Two of these rods, side by side and 22 mm apart, carry the wafer fork of a prealigner. They rise from a carriage inside the column, through a cap that keeps dirt below the wafer.

- Datum: carriage's top face, lift down; heights upward.
- Carriage: M5 thread, 9.5 mm deep.
- Plate under the fork: underside 40 mm high, held by an M4 countersunk screw that reaches 6 mm into the rod.
- Fixed holes round the rod, both 11.5 mm: in a baffle at 19 to 20 mm, in the cap at 32 to 36 mm. Air is drawn in through them. The rod may not rub, and the cap's gap should stay under 0.8 mm.
- Stroke: 15 mm.
- Worst load: a fork arm catches, and 80 N acts 81.5 mm to one side of the rods' common plane and 74 mm from their midpoint along it.
- 600 a year.

The holes ask for a thick rod and the load allows it: 10 mm leaves a gap of 0.75 mm all round. It is turned from 303 stainless, whose bare surface suits a part that rises out of the column beside the wafer.

If the fork catches, each rod takes 80 x 81.5 / 2 = 3260 N mm. It then tips about the edge of its shoulder, 5 mm from the middle, which pulls the stud with 3260 / 5 = 652 N. The sideways lever adds 80 x 74 / 22 = 269 N. At the stud's relief, 3.9 mm across, that is 77 MPa besides the tightening. The relief also lets the shoulder seat flat.

The body is 40 mm long, with an M5 stud of 8 mm below and an M4 thread 7.5 mm deep on top. Spanner flats, 8 mm across, lie 4 to 10 mm above the carriage. They never reach the cap. At full lift they enter the baffle's hole and widen its gap by about 8 mm².

The model, in OpenSCAD:

```openscad
// Lift rod.

$fn = 96;
eps = 0.01;

FORK_Z = 186;
LIFT_PLATE_T = 4;
LIFT_ROD_D = 10;
CARRIAGE_Z = 94;
CARRIAGE_H = 48;
PITCH = 0.7;  // M4
ROD_STUD = 8;
STUD_D = 5;
STUD_CHAMFER = 0.5;
ROD_THREAD = 7.5;
RELIEF_D = 3.9;
RELIEF_L = 1.6;
SPANNER = 8;
SPANNER_L = 6;
ROD_FLATS_Z = 7;

length = FORK_Z - LIFT_PLATE_T - CARRIAGE_Z - CARRIAGE_H;

// The turned body: threaded stud, relief and rod.
module turned_rod() {
    rotate_extrude()
        polygon([
            [0, -ROD_STUD],
            [STUD_D / 2 - STUD_CHAMFER, -ROD_STUD],
            [STUD_D / 2, -ROD_STUD + STUD_CHAMFER],
            [STUD_D / 2, -RELIEF_L],
            [RELIEF_D / 2, -RELIEF_L],
            [RELIEF_D / 2, 0],
            [LIFT_ROD_D / 2, 0],
            [LIFT_ROD_D / 2, length],
            [0, length]
        ]);
}

// A hole down into a face at height z.
module drill(z, diameter, depth) {
    translate([0, 0, z - depth])
        cylinder(d = diameter, h = depth + eps);
}

// A blind thread, drilled two pitches deeper.
module tap(z, size, depth) {
    drill(z, size - PITCH, depth + 2 * PITCH);
    drill(z, size, depth);
}

module spanner_flats(diameter, z) {
    for (way = [-1, 1])
        translate([0, way * (SPANNER / 2 + 1), z])
            cube([diameter, 2, SPANNER_L], center = true);
}

difference() {
    turned_rod();
    tap(length, 4, ROD_THREAD);
    spanner_flats(LIFT_ROD_D, ROD_FLATS_Z);
}
```
